Rear housing of an operator's console with touch screen and stop button. Datum: the back of its front bezel, at the middle of the lower edge.

- The bezel is 232 x 212 mm, corner radius 9 mm. It is glued to the housing's rim once the housing is screwed to its frame.
- The screen's body reaches 13 mm back, between 60 and 188 mm up.
- The stop button, 26 mm up, reaches 27 mm back, its leads 40.5 mm.
- A 6 mm cable comes in from behind, 45 mm left of the middle and 50 mm up.
- The console hangs between the cheeks of a metal frame, by one M6 screw on each side, 25 mm back and 65.5 mm up. The cheeks are 235.2 mm apart there, and each closes in by 1.5° toward the back of the upright frame, in which the console leans back by 15°. The screws go in from inside, with washers of 18 mm.
- Behind, the frame's upper bar is 52 mm back at a height of 117 mm.
- Hands press on screen and button.
- 1,800 a year.

What has to fit inside is deep at the bottom and shallow at the top: the button's leads need 40.5 mm, the screen only 13. So the shell is a wedge, 59 mm deep at its lower edge and 29 mm at its upper one, which also keeps it clear of the frame's bar.

It is a tub with 3 mm walls, open toward the bezel and drafted by 1.8°. With that draft, there is a gap of about 2.4 mm to each cheek at the screws. A round pad of 18 mm fills it, so that tightening a screw doesn't bend the wall outward. Inside, a flat seats the washer; it runs out toward the open side, so the core can draw. The screw holes are 6.6 mm, and a 12.5 mm hole in the back lets the cable in.

I mould it in ABS. Slides form the pads, and 1,800 a year carry the tool.

CAD program (CadQuery, mm):

```python
"""Console shell. A tub, open toward the bezel, with a pad on each side that is screwed to the yoke, the metal frame.

y = 0 is the bezel's front, 3 mm ahead of the brief's datum; y runs back and z up the bezel.
CONSOLE_Z, TRUNNION and the yoke's window are given upright, from the machine's floor; TO_CONSOLE brings them here.
"""

import cadquery as cq

CLEARANCE = {3: 3.4, 4: 4.5, 5: 5.5, 6: 6.6, 8: 9, 12: 13.5}
CONSOLE_HALF, CONSOLE_H, CONSOLE_DEPTH, CONSOLE_TILT, CONSOLE_Z, BEZEL_T = 116, 212, (62, 32), 15, 1247, 3
TO_CONSOLE = cq.Location((0, 0, 0), (1, 0, 0), CONSOLE_TILT) * cq.Location((0, 0, -CONSOLE_Z))
YOKE_GAP = CONSOLE_HALF + 3
YOKE_DRAFT = 1.5
TRUNNION = (44, 1303)
TRUNNION_PAD = 18

SEAT = (TO_CONSOLE * cq.Location((CONSOLE_HALF - 3.5, *TRUNNION))).toTuple()[0]


def yoke_window():
    low, top = 1208, 1400
    profile = cq.Sketch().rect(top - low, 2 * YOKE_GAP).vertices().fillet(4)
    window = (
        cq.Workplane("ZX", origin=(0, -10, (low + top) / 2))
        .placeSketch(profile)
        .extrude(94, taper=YOKE_DRAFT)
    )
    return cq.Workplane(obj=window.val().moved(TO_CONSOLE))


def console_form(inset):
    """The console's wedge, or with an inset the room in it."""
    low, top = CONSOLE_DEPTH
    profile = (
        cq.Sketch()
        .rect(CONSOLE_H - 2 * inset, 2 * (CONSOLE_HALF - inset))
        .vertices()
        .fillet(9 - inset)
    )
    behind = (
        cq.Workplane(cq.Plane((0, low - inset, 0), (1, 0, 0), (0, CONSOLE_H, low - top)))
        .rect(1000, 1000)
        .extrude(100)
    )
    return (
        cq.Workplane("ZX", origin=(0, BEZEL_T, CONSOLE_H / 2))
        .placeSketch(profile)
        .extrude(low + 5 - BEZEL_T, taper=1.8)
        .cut(behind)
        .faces(">Y")
        .edges()
        .fillet(4.5 - inset)
    )


def console_cable_hole():
    return cq.Workplane("XZ", origin=(-45, 62, 50)).circle(13 / 2).extrude(14, taper=2)


def console_outside():
    pad = (
        cq.Workplane("YZ", origin=SEAT)
        .circle(TRUNNION_PAD / 2)
        .extrude(8, taper=2)
        .intersect(yoke_window())
    )
    return console_form(0).union(pad).union(pad.mirror("YZ"))


def washer_seat():
    """Flat inside the console's side wall, which runs out toward the bezel."""
    x, y, z = SEAT
    front, back = y - TRUNNION_PAD, y + TRUNNION_PAD / 2 + 1
    return (
        cq.Workplane("YZ", origin=(x - 2, (front + back) / 2, z))
        .rect(back - front, TRUNNION_PAD + 2)
        .extrude(2)
        .edges("|X")
        .fillet(6)
    )


seat = washer_seat()
screw_hole = cq.Workplane("YZ", origin=SEAT).circle(CLEARANCE[6] / 2).extrude(8)

result = (
    console_outside()
    .cut(console_form(BEZEL_T))
    .cut(console_cable_hole())
    .cut(seat)
    .cut(seat.mirror("YZ"))
    .cut(screw_hole)
    .cut(screw_hole.mirror("YZ"))
)
```
